The first two stator discs of a turbomolecular pump stand between blade rows of a one-piece rotor, so each disc comes as two halves, put in from the sides. One design serves both discs: 6,000 halves a year.

Heights are from the disc's seat, toward the inlet.

- Rotor: 32 mm hub. The 69 mm blade rows leave free the space from -1 to 4.5 mm. Blades lie at 20 to 40° to the disc, inlet edges leading, and turn clockwise seen from the inlet at up to 260 m/s.
- Seat: a recess 76 mm across and up to 1 mm deep, in a ring of 70 mm bore. A 0.8 mm chamfer widens that bore at the seat.
- Clamping: a flat face, also of 70 mm bore, presses from 0.5 mm height with 18.6 kN.
- The vanes pass gas on toward the seat side. Gas that has crept behind the rings must return through the rim to that side only.
- All surfaces see high vacuum.

Each half must catch gas from one blade row, hand it to the next, and still slide in between them. At 6,000 a year it is stamped from 0.5 mm 5052-H32 sheet, which fills the clamping gap and takes a 0.5 mm inside bend.

Sixteen vanes, 11° apart, are lanced and bent up 25° from 1 mm spokes. Lancing turns nearly all the sheet in each window into vane; a punched slot would let gas back. The free edges point toward the inlet and against the rotor's motion, so the vanes lean opposite to the blades.

The half is 2.8 mm high. Lifted 1 mm over the recess's rim it needs 3.8 mm, and 4.5 mm is free. In place, the vane tips clear the row before by 1.7 mm. The inner edge clears the hub by 0.8 mm.

Three 4 mm notches in the rim return the leaked gas. They end at 71 mm diameter: covered by the 70 mm bore in front, but open to the chamfer behind.

The model, in CadQuery:

```python
"""Steep stator half."""

from math import cos, radians, tan
import cadquery as cq

DISC_D, DISC_T, DISC_SPLIT, DISC_RIM, HUB_GAP = 75.7, 0.5, 0.1, 2, 0.8
VANES, VANE_PITCH, VANE_END = 16, 11, 34
SPOKE, LANCE, BEND_R, BEND_K = 1, 0.03, 0.5, 0.38  # the vanes are lanced, so that no slot lets gas back
NOTCHES = 3
NOTCH_W = 4
NOTCH_R = 35.5
VANE_START = (180 - VANES * VANE_PITCH) / 2
STEEP = {"hub": 32, "angle": 25, "pitch": 9.5}  # rotor hub that it rings, vane angle, distance from the disc before


def vane_window(stage):
    """Where a vane's window begins and ends along its spoke."""
    return stage["hub"] / 2 + HUB_GAP + DISC_RIM, VANE_END


def vane_reach(x, short=0):
    """Distance from a spoke's middle to the next spoke's edge, or to a line so far short of it."""
    return x * tan(radians(VANE_PITCH)) - (SPOKE / 2 + short) / cos(radians(VANE_PITCH))


def bend_allowance(stage):
    return radians(stage["angle"]) * (BEND_R + BEND_K * DISC_T)


def make_vane(stage):
    """One stator vane, bent up from the edge of a spoke along +x."""
    inner, outer = vane_window(stage)
    inner, outer = inner + LANCE, outer - LANCE
    bend_z = DISC_T + BEND_R
    bend = (
        cq.Workplane("XZ", origin=(0, SPOKE / 2, 0))
        .moveTo(inner, 0)
        .rect(outer - inner, DISC_T, centered=False)
        .revolve(stage["angle"], (0, bend_z), (1, bend_z))
    )
    leaf = (
        cq.Workplane("XY")
        .polyline(
            [(inner, SPOKE / 2), (outer, SPOKE / 2)]
            + [(x, vane_reach(x, LANCE) - bend_allowance(stage)) for x in (outer, inner)]
        )
        .close()
        .extrude(DISC_T)
        .rotate((0, SPOKE / 2, bend_z), (1, SPOKE / 2, bend_z), stage["angle"])
    )
    return bend.union(leaf)


stage = STEEP

inner, outer = vane_window(stage)
vane = make_vane(stage)
window = (
    cq.Workplane("XY")
    .polyline([(inner, SPOKE / 2), (outer, SPOKE / 2), (outer, vane_reach(outer)), (inner, vane_reach(inner))])
    .close()
    .extrude(DISC_T)
)
notch = cq.Workplane("XY").rect(NOTCH_W, NOTCH_W).extrude(DISC_T).edges("|Z").fillet(DISC_T)
upper = (
    cq.Workplane("XY")
    .box(2 * DISC_D, DISC_D, DISC_T, centered=(True, False, False))
    .translate((0, DISC_SPLIT, 0))
)

half = (
    cq.Workplane("XY")
    .circle(DISC_D / 2)
    .circle(inner - DISC_RIM)
    .extrude(DISC_T)
    .intersect(upper)
    .polarArray(0, VANE_START, VANE_PITCH, VANES, fill=False)
    .eachpoint(lambda loc: window.val().moved(loc), combine="cut")
    .polarArray(NOTCH_R + NOTCH_W / 2, 90 / NOTCHES, 180 / NOTCHES, NOTCHES, fill=False)
    .eachpoint(lambda loc: notch.val().moved(loc), combine="cut")
    .polarArray(0, VANE_START, VANE_PITCH, VANES, fill=False)
    .eachpoint(lambda loc: vane.val().moved(loc), combine=True)
)

result = half
```
